- Closes the underside of a coupling's release mechanism and is the floor on which its lock slides. It bears the lock's weight and no towing load.
- Datum: axis of the 15.875 mm shoulder bolt that holds its rear; x right, y forward, depths below the bolt's boss.
- Two cast tabs carry its front, tops 17.1 mm deep, from y = 210 to 232: one from x = −121 to −88, one from x = 92 to 144.
- The lock's feet end 10.5 mm deep and travel between x = −80 and 114, y = 137 to 212. The lock is free to lift 1.5 mm.
- A cross rib from y = 78 to 98 has a gap from x = −110 to 75 at the cover's upper face, and wider below.
- A pin of 31.75 mm diameter ends at x = −104, y = 190, its axis 18 mm deep. It goes in after the cover, from the left. A screw behind its head then keeps it in and lets it back out by only 7 mm.
- It goes in from below, by hand, and comes off for service.
- Road spray. Yearly need: 4,000.

Between the tabs and the lock's feet there is 6.6 mm, so 6.35 mm stock fits and leaves 0.25 mm of play. Cast tabs, forged feet and rolled stock together vary by more than that. The lock then rides higher, which its 1.5 mm of lift allows: 1.75 mm of room in all. Where a casting and a lock use up more, the tabs must be ground down. One flat S235 blank does the whole job: laser cut, tumbled to take off the edges and zinc plated. It needs no bends.

The front is 229.5 mm wide, enough to lie on both tabs and under the full travel of the feet. Toward the bolt it narrows to 44 mm, so that it passes through the gap in the cross rib.

The front edge slides over the tabs and the bolt then holds the rear, so one fastener is enough. The hole is 16.3 mm, loose on the shoulder.

A notch 15 mm deep and 34 mm wide in the left edge clears the end of the pin by about 1 mm a side. The pin reaches 7.5 mm into it, and the front must slide back 18 mm to leave the tabs, so for service the pin is first drawn back 10 mm. The screw behind its head must come out for that, and go back in once the pin is home again. Outside corners have a 4 mm radius.

The part in CadQuery (millimetres):

```python
"""Cover plate. The solid has the bolt's axis at x = y = 0 and its underside at z = 0, with z up. BOSS, COVER_X and COVER_FRONT count from the coupling's kingpin."""

import cadquery as cq

BOSS = (-174, -190)
COVER_T = 6.35
COVER_X = (-285.5, -56)
COVER_FRONT = 38
COVER_NOTCH = (15, 34)
COVER_TAIL = [(22, -24), (22, 50), (62, 135)]  # half, from its hole
PIVOT_HOLE = 16.3
LEVER_CORNER = 4


def flip(points):
    return [(-x, y) for x, y in reversed(points)]


left, right = (x - BOSS[0] for x in COVER_X)
rear, front = COVER_TAIL[-1][1], COVER_FRONT - BOSS[1]
notch = [(left + i * COVER_NOTCH[0], j * COVER_NOTCH[1] / 2 - BOSS[1]) for i, j in ((0, 1), (1, 1), (1, -1), (0, -1))]

cover = (
    cq.Workplane("XY")
    .polyline([*COVER_TAIL, (right, rear), (right, front), (left, front), *notch, (left, rear), *flip(COVER_TAIL)])
    .close()
    .extrude(COVER_T)
    .edges("|Z")
    .fillet(LEVER_CORNER)
    .faces(">Z")
    .workplane(origin=(0, 0, 0))
    .hole(PIVOT_HOLE)
)

result = cover
```
